A 2 mm thick backplane, 420 mm long, has live copper on both faces. It is screwed to two aluminium rails in front and two aluminium bars behind. Design the spacer that keeps its copper off that metal. One version should serve all four places, which makes 1200 a year.

Positions along the length, from the middle, in mm:

- M2.5 screws to the rails: ±27.94, ±83.82, ±139.70, ±195.58.
- M2.5 screws to the bars: -195.58, -134.62, -73.66, 7.62, 48.26, 88.90, 129.54.

All lie on one line. The rails' rear faces are 7.8 mm high and the bars' front faces 7.9 mm. The screw line runs 2.5 mm from one long edge of a rail's face, and along the middle of a bar's. The stack has room for 3 mm between the backplane and the metal, on each side. Plugging in a card presses 20 N on a rear spacer. The material must not feed a flame. Air is 5 to 40 °C.

The spacer must insulate, resist flame and bear a light squeeze. Flame-rated polycarbonate (V0) does all three, and it comes as extruded flat that only needs sawing and drilling in a jig. A plain strip does not justify a mould.

It is 420 mm long, like the backplane, and 3 mm thick, so the board's copper stays that far from the metal. The 5 mm width lies within the faces of both the rails and the bars, and leaves 1.1 mm of plastic beside each 2.8 mm hole.

The two screw patterns share one position, at -195.58. Drilling both gives 14 holes, and one strip then fits all four places. The closest holes are 5.08 mm apart, which leaves 2.3 mm between them. Holes that a place does not use do no harm.

The model, in OpenSCAD:

```openscad
// Insulating strip.

$fn = 96;

HP = 5.08;
PLACES = 84;
CLEAR_M25 = 2.8;
CARD_PLACES = [
    2,   // Seed lift
    14,  // Crucible lift
    26,  // Relay
    42,  // Feed
    50,  // Input
    58,  // Regulator
    66   // Rotation
];
SCREW_X = 1.5 * HP;
BACKPLANE = [420, 172];
BACKPLANE_XS = [for (k = [0:7]) (k - 3.5) * 11 * HP];
INSULATOR_T = 3;
INSULATOR_W = 5;
eps = 0.01;

function slot_x(place) = (place - PLACES / 2) * HP;

SOCKET_XS = [for (place = CARD_PLACES) slot_x(place) + SCREW_X];

// A socket screw that falls on a backplane screw shares its hole.
INSULATOR_XS = concat(
    BACKPLANE_XS,
    [for (x = SOCKET_XS) if (min([for (b = BACKPLANE_XS) abs(x - b)]) > 0.01) x]
);

module strip() {
    difference() {
        translate([-BACKPLANE[0] / 2, -INSULATOR_W / 2, -INSULATOR_T])
            cube([BACKPLANE[0], INSULATOR_W, INSULATOR_T]);
        for (x = INSULATOR_XS)
            translate([x, 0, -INSULATOR_T - eps])
                cylinder(h = INSULATOR_T + 2 * eps, d = CLEAR_M25);
    }
}

strip();
```
